This sleeve clamps a tap with a 16 h8 shank and a 12.5 mm square in an ER32 chuck, and passes 80 Nm both ways even if the shank slips. All depths are from the front face: 40 mm overall, at most 33 mm across; chuck taper 8 degrees a side, 32 mm across at 12.7 mm; nut cone 30 degrees a side on a 26.6 mm face; nut lip in a 29.2 mm neck from 5.5 to 9.1 mm. The nut pushes with 20 kN.

Four rubber plugs, 2.55 mm across when free, sit radially at 2.5 mm depth, 90 degrees apart, squeezed 6 %. With them it must hold back 120 bar of coolant at the nose. Run-out is 0.02 mm at most. We need 2,000 a year; our saws can't cut hardened steel and our grinders remove only 0.5 mm.

The sleeve must close evenly by a few hundredths, so four 0.8 mm slots run in from each end, staggered by 45 degrees. The webs between them act as the spring. The rear slots stop inside the nose cone, where their webs seal them; the front slots pass through 2.4 mm plug seats.

I use spring steel, turned, hardened and ground as a solid ring for run-out. Square and slots are spark-eroded last, because our saws can't cut them then and slotting earlier would let the fingers move in the quench.

The 16 mm bore ends at 21 mm in a 16.5 mm relief, where wheel and electrode run out. The socket is 12.6 mm wide, so the bore centres the tap first, and runs from 25 to 31.5 mm. At 80 Nm each flat takes 80 / (4 x 0.0035) = 5.7 kN, on about 30 mm². An 18 mm recess behind it admits the electrode.

The model, in CadQuery:

```python
"""Body."""

from math import radians, tan
import cadquery as cq

LENGTH = 40
FACE_D, NOSE_D, NOSE_ANGLE = 26.6, 32.7, 30  # seats in the ER32 nut
FACE_BLEND = 0.5
CREST_BLEND = 0.15  # where the nut's lip rides over the nose
GROOVE_D, GROOVE_Z, GROOVE_W = 29.2, 5.5, 3.6  # takes the nut's lip
GROOVE_BLEND = 0.3
GAUGE_D, GAUGE_Z, TAPER_ANGLE = 32, 12.7, 8  # seats in the ER32 chuck
LEAD, LEAD_ANGLE = 0.6, 30  # chamfer from the groove up to the taper
REAR_CHAMFER = 0.4
BORE_D = 16
MOUTH_CHAMFER = 0.3
RELIEF_D, RELIEF_Z = 16.5, 21
SQUARE, SQUARE_Z = 12.5, 25
SQUARE_PLAY = 0.1  # within D11, so that the bore grips before the flats do
RECESS_D, RECESS_Z = 18, 31.5
JAWS = 4
PITCH = 360 / JAWS
SLOT_W = 0.8
FLOOR_R = 75
FRONT_WEB, REAR_WEB = 1.8, 2.4  # from the end face to the floor's crown on the axis
SEAT_D, SEAT_Z = 2.4, 2.5
SOCKET = SQUARE + SQUARE_PLAY
NOSE_Z = (NOSE_D - FACE_D) / 2 / tan(radians(NOSE_ANGLE))
GROOVE_END = GROOVE_Z + GROOVE_W
TAPER_Z, TAPER_END = GROOVE_END + LEAD, LENGTH - REAR_CHAMFER


def taper_r(z):
    return GAUGE_D / 2 - (z - GAUGE_Z) * tan(radians(TAPER_ANGLE))


LARGEST_R = taper_r(TAPER_Z)
LEAD_R = LARGEST_R - LEAD * tan(radians(LEAD_ANGLE))
REAR_R = taper_r(TAPER_END)


def slot_pair(web):
    """Two opposite slots, open toward +z, that leave a web at z = 0."""
    centre_z, sweep = web + FLOOR_R, 60
    return (
        cq.Workplane("YZ")
        .pushPoints([(0, web + LENGTH / 2)])
        .slot2D(LENGTH, SLOT_W, 90)
        .revolve(sweep, (0, centre_z, 0), (1, centre_z, 0))
        .rotate((0, 0, centre_z), (0, 1, centre_z), -sweep / 2)
    )


def turn(tool, angle):
    return tool.rotate((0, 0, 0), (0, 0, 1), angle)


rear_slots = slot_pair(FRONT_WEB)
front_slots = slot_pair(REAR_WEB).mirror("XY", (0, 0, LENGTH / 2))

points = [
    (BORE_D / 2 + MOUTH_CHAMFER, 0), (FACE_D / 2, 0), (NOSE_D / 2, NOSE_Z), (NOSE_D / 2, GROOVE_Z),
    (GROOVE_D / 2, GROOVE_Z), (GROOVE_D / 2, GROOVE_END), (LEAD_R, GROOVE_END),
    (LARGEST_R, TAPER_Z), (REAR_R, TAPER_END), (REAR_R - REAR_CHAMFER, LENGTH),
    (RECESS_D / 2 + REAR_CHAMFER, LENGTH), (RECESS_D / 2, TAPER_END), (RECESS_D / 2, RECESS_Z),
    (SQUARE / 2, RECESS_Z), (SQUARE / 2, SQUARE_Z), (RELIEF_D / 2, SQUARE_Z),
    (RELIEF_D / 2, RELIEF_Z), (BORE_D / 2, RELIEF_Z), (BORE_D / 2, MOUTH_CHAMFER),
]
section = cq.Sketch().polygon(points + points[:1])
for x, z, blend in (
    (FACE_D / 2, 0, FACE_BLEND),
    (NOSE_D / 2, GROOVE_Z, CREST_BLEND),
    (GROOVE_D / 2, GROOVE_Z, GROOVE_BLEND),
    (GROOVE_D / 2, GROOVE_END, GROOVE_BLEND),
):
    section = section.vertices(cq.selectors.NearestToPointSelector((x, z, 0))).fillet(blend).reset()
body = cq.Workplane("XZ").placeSketch(section).revolve(360, (0, 0, 0), (0, 1, 0))

# Drive square, its corners rounded just outside the tap's
drive = cq.Workplane("XY", origin=(0, 0, SQUARE_Z))
socket = turn(drive.rect(SOCKET, SOCKET).extrude(RECESS_Z - SQUARE_Z), PITCH / 2)  # corners in the front slots
socket = socket.intersect(drive.circle((BORE_D + SQUARE_PLAY) / 2).extrude(RECESS_Z - SQUARE_Z))
body = body.cut(socket)

# Plug seats and front slots, then the rear slots midway between them
seats = cq.Workplane("YZ", origin=(0, 0, SEAT_Z)).circle(SEAT_D / 2).extrude(NOSE_D / 2, both=True)
for i in range(JAWS // 2):
    body = body.cut(turn(seats, i * PITCH))
for i in range(JAWS // 2):
    body = body.cut(turn(front_slots, i * PITCH))
for i in range(JAWS // 2):
    body = body.cut(turn(rear_slots, (i + 0.5) * PITCH))

result = body
```
